A hobby servo is closed from below by this cover, which also takes the heads of the case screws. Heights are from the servo's base; x runs from the output axis toward the motor.

- Closes a case of 36 x 15 mm, x = -11 to 25, with 1 mm walls, at a seam 1.8 mm up
- Four screws of 1.6 mm at x = -9.35 and 23.35, y = ±5.85; heads 2.6 mm across and 0.9 high, not to stand below the base
- Circuit board above: x = -8.6 to 9.6, 12.6 mm wide, underside at 2.0
- The lead's rubber strain relief sits in a notch in the case's end wall at x = -11, 5.2 mm wide and open at the seam, which the cover has to close; its inner flange, 7 mm wide, lies at x = -9.9 to -9.0, from the seam up
- A foam pad, 12 x 9 x 1.5 mm, goes between cover and board and has to be compressed
- Motor tail at x = 16.2, at 1.9 mm, with terminals down to 1.3 at y = ±4.7; the motor must not drop if its adhesive lets go
- Must locate itself sideways on the case
- 30,000 needed a year

With the seam at 1.8 mm, there is room for a 1 mm floor and a tray 0.8 mm deep. The 1.5 mm pad then sits in the 1 mm between floor and board, squeezed by a third.

Each corner is notched 1 mm deep, so the 0.9 mm screw heads end 0.1 mm inside the base. That leaves 0.8 mm of plastic under each head. The tray stops short of the corners to keep this thickness.

Three short lips, 0.8 mm thick, rise 0.6 mm past the seam. They hold the cover across the case and toward the motor end; the screws hold it the other way. All stand at the motor end: beside the board they would run into its edge, which starts 0.2 mm above the seam, and at the lead's end into the inner flange of the strain relief. A small post under the motor ends 0.2 mm below its tail and catches it without loading it.

It is a plain two-plate moulding in PA6-GF30, parted at the seam.

CAD program (FreeCAD, mm):

```python
"""Bottom cover."""

import math
import FreeCAD as App
import Part
from FreeCAD import Vector

PLAY = 0.1  # beside each moulded face
LEAD_IN = 0.3
CASE_L, CASE_W, CORNER_R = 36, 15, 1
WALL = 1
BOSS_DRAFT = 1
LEAD_END = -11
MID_X = LEAD_END + CASE_L / 2
LOW_SEAM = 1.8
DECK = 16.6
EDGE_R = 0.3
DECK_T = 1.5
DECK_UNDER = DECK - DECK_T
LIP_T, LIP_H = 0.8, 0.6  # locating lips: thickness, and height past the seam
LIP_END_L, LIP_SIDE_L, LIP_SIDE_PITCH = 6, 3, 24
SCREW_INSET = 1.65
SCREW_CLEAR = 1.8
NOTCH_SIDE, NOTCH_H = 3.05, 1
CORNERS = [(MID_X + i * (CASE_L / 2 - SCREW_INSET), k * (CASE_W / 2 - SCREW_INSET)) for i in (-1, 1) for k in (-1, 1)]


class Teeth:
    def __init__(self, module, count):
        self.module = module
        self.count = count


# The servo's gears, which serve here only to place the motor
MOTOR_PINION, WHEEL_1 = Teeth(0.2, 10), Teeth(0.2, 60)
PINION_3, OUTPUT_WHEEL = Teeth(0.4, 15), Teeth(0.4, 31)
MIDDLE_X = PINION_3.module * (PINION_3.count + OUTPUT_WHEEL.count) / 2
MOTOR_X = MIDDLE_X + WHEEL_1.module * (MOTOR_PINION.count + WHEEL_1.count) / 2
MOTOR_L = 12.5
MOTOR_TAIL_H = 0.7


def tan(degrees):
    return math.tan(math.radians(degrees))


def post(diameter, root, tip, x=0, y=0, draft=BOSS_DRAFT):
    """A drafted round boss or core pin, of this diameter at its root."""
    height = abs(tip - root)
    direction = Vector(0, 0, 1 if tip > root else -1)
    return Part.makeCone(diameter / 2, diameter / 2 - height * tan(draft), height, Vector(x, y, root), direction)


def block(length, width, height, x, y, z):
    """A box centred on x and y, with its underside at z."""
    return Part.makeBox(length, width, height, Vector(x - length / 2, y - width / 2, z))


def rounded_block(length, width, height, radius, x, y, z):
    """A centred box with rounded upright edges."""
    box = block(length, width, height, x, y, z)
    return box.makeFillet(radius, [e for e in box.Edges if e.BoundBox.ZLength > height / 2])


def corner_blocks(side, height, z):
    """Rounded blocks that reach this far into the case from each of its corners."""
    return [
        rounded_block(2 * side, 2 * side, height, side - SCREW_INSET, MID_X + i * CASE_L / 2, k * CASE_W / 2, z)
        for i in (-1, 1)
        for k in (-1, 1)
    ]


def rectangle(length, width, x, y, z):
    a, b = length / 2, width / 2
    corners = [(-a, -b), (a, -b), (a, b), (-a, b), (-a, -b)]
    return Part.makePolygon([Vector(x + dx, y + dy, z) for dx, dy in corners])


def lip(length, width, x, y, root, tip):
    """One lip with a lead-in around its tip."""
    seam = tip - LEAD_IN
    inset = LEAD_IN * tan(30)
    lead_in = Part.makeLoft(
        [rectangle(length, width, x, y, seam), rectangle(length - 2 * inset, width - 2 * inset, x, y, tip)], True, True
    )
    return block(length, width, seam - root, x, y, root).fuse(lead_in)


def lips(root, tip, inset, ends, sides):
    """Short lips with lead-ins that enter the next part of the case, at the ends and sides named by -1 and 1."""
    short_lips = []
    for i in ends:
        short_lips.append(lip(LIP_T, LIP_END_L, MID_X + i * (CASE_L / 2 - inset - LIP_T / 2), 0, root, tip))
    for i in sides:
        for k in (-1, 1):
            x, y = MID_X + i * LIP_SIDE_PITCH / 2, k * (CASE_W / 2 - inset - LIP_T / 2)
            short_lips.append(lip(LIP_SIDE_L, LIP_T, x, y, root, tip))
    return short_lips


def make_bottom_cover():
    cover = rounded_block(CASE_L, CASE_W, LOW_SEAM, CORNER_R, MID_X, 0, 0)
    cover = cover.makeFillet(EDGE_R, [e for e in cover.Edges if e.CenterOfMass.z < 0.01])
    # Corner notches for the screw heads
    cover = cover.cut(corner_blocks(NOTCH_SIDE, NOTCH_H, 0))
    cover = cover.cut([Part.makeCylinder(SCREW_CLEAR / 2, LOW_SEAM, Vector(x, y, 0)) for x, y in CORNERS])
    # Shallow tray with lips, and a rest under the motor
    tray = WALL + PLAY
    depth = LOW_SEAM - WALL
    pocket = block(CASE_L - 2 * tray, CASE_W - 2 * tray, depth, MID_X, 0, WALL)
    pocket = pocket.cut(corner_blocks(NOTCH_SIDE + LIP_T, depth, WALL))
    cover = cover.cut(pocket)
    rest = post(2 * WALL, WALL, DECK_UNDER - MOTOR_L - MOTOR_TAIL_H - 2 * PLAY, MOTOR_X)
    cover = cover.multiFuse([rest] + lips(WALL, LOW_SEAM + LIP_H, tray, (1,), (1,)))
    return cover.removeSplitter()


result = make_bottom_cover()
Part.show(result)
```
